- Inlet-side cover of a centrifugal fan wheel. It leads air from a fixed inlet cone into the blades and ties their free edges together.
- Datum: the plane of the blades' lower edges, and the wheel's axis.
- Ten flat blades, 2 mm thick, stand on it at 36° pitch, between radii of 100.6 and 138.8 mm. Each has a peg, 4.4 × 2 mm in section and 2 mm long, at 117.4 mm radius.
- The cone's neck is 168 mm outside and ends 15 mm below the datum. The cover must overlap it by about 5 mm, with 2 to 3 mm of gap all round.
- Room: fixed posts outside 153 mm radius; the cone's flange 45 mm below.
- It turns at 3,450 rpm. Each 23 g blade pulls outward with about 350 N, half of it here.
- The air is filtered but slightly oily.
- 300 a year.

A round, flared ring with a smooth inlet is natural work for spinning, and at 300 a year a simple former pays where press tools would not. I use 2 mm 5052-H32: it spins and welds well, and it is light. As a ring at the rim it would carry only 2,680 × 51² = 7 MPa from its own spin.

The neck is 173 mm inside, which gives (173 − 168) / 2 = 2.5 mm round the cone. At 20 mm overall height it reaches 5 mm past the cone's end.

The neck flares through a 12 mm radius into a flat rim 280 mm across. The flat begins at 100.5 mm radius, just inside the blades, so they stand on it along their whole length and can be welded there.

Ten 5 mm holes take the pegs, whose diagonal is 4.8 mm. They centre the ring closely while it is TIG welded, so the eye runs true in its small gap. The finished wheel is then balanced.

The part in CadQuery (millimetres):

```python
"""Wheel shroud.

z = 0 is the neck's free end. The blades stand on the rim's upper face, z = 20,
which is the datum plane of their lower edges.
"""

import math

import cadquery as cq

T2 = 2
WHEEL_D = 280
EYE_D = 173
SHROUD_H = 20
SHROUD_R = 12
BLADES = 10
BLADE_AT = (92, 73)
PEG_HOLE = 5


def bell(bore, outside, height, radius):
    """A spun ring: a neck from z = 0 that flares into a flat rim."""
    r = bore / 2
    return (
        cq.Workplane("XZ")
        .moveTo(r, 0)
        .lineTo(r + T2, 0)
        .lineTo(r + T2, height - T2 - radius)
        .tangentArcPoint((r + T2 + radius, height - T2), relative=False)
        .lineTo(outside / 2, height - T2)
        .lineTo(outside / 2, height)
        .lineTo(r + T2 + radius, height)
        .tangentArcPoint((r, height - T2 - radius), relative=False)
        .close()
        .revolve(360, (0, 0), (0, 1))
    )


result = (
    bell(EYE_D, WHEEL_D, SHROUD_H, SHROUD_R)
    .faces(">Z")
    .workplane(origin=(0, 0, 0))
    .polarArray(
        math.hypot(*BLADE_AT),
        180 / BLADES + math.degrees(math.atan2(BLADE_AT[1], BLADE_AT[0])),
        360,
        BLADES,
    )
    .hole(PEG_HOLE)
)
```
